A training drone has an inert board under its nose, upright and facing sideways, about 40 mm long and 30 mm high. It holds no circuit and carries nothing, but a 5 N sideways knock at its lower edge must not bend it for good. It hangs from the flat underside of a plastic bracket by one M3 screw that is already there. From that screw's axis, with y aft, a block fills the space ahead of y = −11 mm, and the bracket's side rails leave about 18 mm free on each side. Outdoor use in dry weather; 10,000 a year.

With no function beyond being there, the board should be one cheap, light piece. I blank it from 1 mm 5052-H32 and bend it twice.

The upright web is 39 mm long at the bottom and 19 mm at the top, and the whole board is 33.5 mm high. Its front edge is at y = −10, 1 mm clear of the block. At the top a flange, 19 mm long, turns in under the bracket and takes the screw through a 3.4 mm hole.

The weak place is the bend below the flange: 5 N × 32.5 mm / 3.2 mm³ = 51 MPa, against a yield of 193, so the knock leaves no set. A much harder one would, and I accept that for a piece that carries nothing.

Along the bottom a lip, 6 mm wide, turns the other way and stiffens the free edge. Both bends have a 1 mm inner radius. The web also has a small four-sided window and a 4 mm hole.

The model, in OpenSCAD:

```openscad
// Nose board. A plain gusset with a stiffening lip; it hangs by its flange under the bracket.
// y is aft and z up; the screw's axis is at x = 0, y = -152, and the bracket's underside at z = 55.5.

$fn = 96;
eps = 0.01;

Z_BELLY = 58;
M3_FREE = 3.4;
BRACKET_T = 2.5;
BRACKET_SCREW = [0, -152];
BOARD_X = 6;  // the board stands inboard of the rails
NOSE_BOARD_T = 1;
BOARD_BEND = 1;
BOARD_LIP = 6;
BOARD_FLANGE = 13;
NOSE_BOARD_Y = [-162, -143, -123];  // front, top's end, tail
NOSE_BOARD_Z = [22, 27, 39];  // bottom, tail, knee
NOSE_BOARD_HOLE = [-134.5, 28, 4];
NOSE_BOARD_WINDOW = [[-160, 26, 1], [-143, 26, 0.8], [-153, 33, 1.5], [-160, 32, 1]];

front = NOSE_BOARD_Y[0];
neck = NOSE_BOARD_Y[1];
tail = NOSE_BOARD_Y[2];
low = NOSE_BOARD_Z[0];
end = NOSE_BOARD_Z[1];
knee = NOSE_BOARD_Z[2];
under = Z_BELLY - BRACKET_T;
outer = BOARD_BEND + NOSE_BOARD_T;

function xy(c) = [c[0], c[1]];
function unit(v) = v / norm(v);

// The points of a corner at p with radius r, between the directions a (back) and b (on).
function corner(p, a, b, r, steps = 24) =
    r == 0 ? [p] :
    let (
        half = acos(a * b) / 2,
        m = unit(a + b),
        centre = p + m * r / sin(half),
        middle = atan2(-m[1], -m[0]),
        sweep = (cross(a, b) < 0 ? 1 : -1) * (90 - half)
    )
    [for (i = [0 : steps])
        let (t = middle + sweep * (2 * i / steps - 1))
        centre + r * [cos(t), sin(t)]];

// A face through [x, y, radius] corners.
module rounded(corners) {
    n = len(corners);
    polygon([
        for (k = [0 : n - 1])
            let (
                p = xy(corners[k]),
                a = unit(xy(corners[(k + n - 1) % n]) - p),
                b = unit(xy(corners[(k + 1) % n]) - p)
            )
            each corner(p, a, b, corners[k][2])
    ]);
}

// A sheet's section round a bend, from +x to +y.
module quarter_bend(outer, thick) {
    intersection() {
        difference() {
            circle(outer);
            circle(outer - thick);
        }
        square(outer);
    }
}

// The nose board's upright part as [y, z, radius], between the roots of its lip and its flange.
top = under - outer;
board_web = [
    [front, low + outer, 0], [tail, low + outer, 0], [tail, end, 2],
    [neck, knee, 3], [neck, top, 0], [front, top, 0]
];

module board_tab(root, tip, end) {
    linear_extrude(NOSE_BOARD_T)
        rounded([[root, front, 0], [tip, front, 1.5], [tip, end, 1.5], [root, end, 0]]);
}

difference() {
    union() {
        // web
        translate([BOARD_X, 0, 0])
            rotate([90, 0, 90])
                linear_extrude(NOSE_BOARD_T)
                    difference() {
                        rounded(board_web);
                        rounded(NOSE_BOARD_WINDOW);
                        translate(xy(NOSE_BOARD_HOLE))
                            circle(d = NOSE_BOARD_HOLE[2]);
                    }

        // flange
        translate([BOARD_X - BOARD_BEND, neck, under - outer])
            rotate([90, 0, 0])
                linear_extrude(neck - front)
                    quarter_bend(outer, NOSE_BOARD_T);
        translate([0, 0, under - NOSE_BOARD_T])
            board_tab(BOARD_X - BOARD_BEND, BOARD_X - BOARD_FLANGE, neck);

        // lip
        translate([BOARD_X + outer, tail, low + outer])
            rotate([90, 0, 0])
                linear_extrude(tail - front)
                    rotate(180)
                        quarter_bend(outer, NOSE_BOARD_T);
        translate([0, 0, low])
            board_tab(BOARD_X + outer, BOARD_X + BOARD_LIP, tail);
    }

    // bracket's screw
    translate([BRACKET_SCREW[0], BRACKET_SCREW[1], under - NOSE_BOARD_T - eps])
        cylinder(h = NOSE_BOARD_T + 2 * eps, d = M3_FREE);
}
```
